The electrical bay of a mower stands on two legs of 3 mm sheet. Each leg is 108 mm wide at the foot and widens forward to 166 mm, just where two windows leave a band only 49 mm high. The bay, about 20 kg, shakes on a diesel machine. This part keeps that band from flexing in and out.
- It is fixed to the leg's flat outer face, within the band.
- Lengths forward from the leg's rear edge: an engine guard ends 6 mm behind it, and a roll hoop begins 151 mm ahead of it.
- Hands reach past it to the wiring.
- One on each leg, 300 a year.

A flat sheet flexes easily across its face, and a rib standing on edge stops that. This one is a strip of 5 mm S235, 146 mm long and 22 mm deep, welded along its long edge near the middle of the band.

The gain is large for so little steel. The bare band has a second moment of 49 × 3³ / 12 = 110 mm⁴. Welded together, band and rib bend about an axis 3.85 mm outside the leg's face. About it the band has 110 + 147 × 5.35² = 4,300 mm⁴ and the rib 5 × 22³ / 12 + 110 × 7.15² = 10,100 mm⁴. That makes 14,400 mm⁴, 130 times the bare band.

It starts flush with the leg's rear edge, clear of the engine guard, and ends 5 mm before the hoop. That carries it past the narrow part of the leg and well under the overhang. The two outer corners have a 5 mm radius for the hands that pass. It is cut flat by laser, and the same piece turned over serves the other leg.

CAD program (FreeCAD, mm):

```python
"""Stand shelf. The leg's rear edge is at x = -16 and its outer face at y = 0."""

import FreeCAD as App
import Part
from FreeCAD import Vector

BAY_X = (-18, 194)


def make_stand_shelf():
    x = BAY_X[0] + 2
    shelf = Part.makeBox(130 - x, 22, 5, Vector(x, 0, 0))
    upright = [e for e in shelf.Edges
               if abs(e.CenterOfMass.y - 22) < 0.01 and abs(e.CenterOfMass.z - 2.5) < 0.01]
    return shelf.makeFillet(5, upright)


result = make_stand_shelf()
Part.show(result)
```
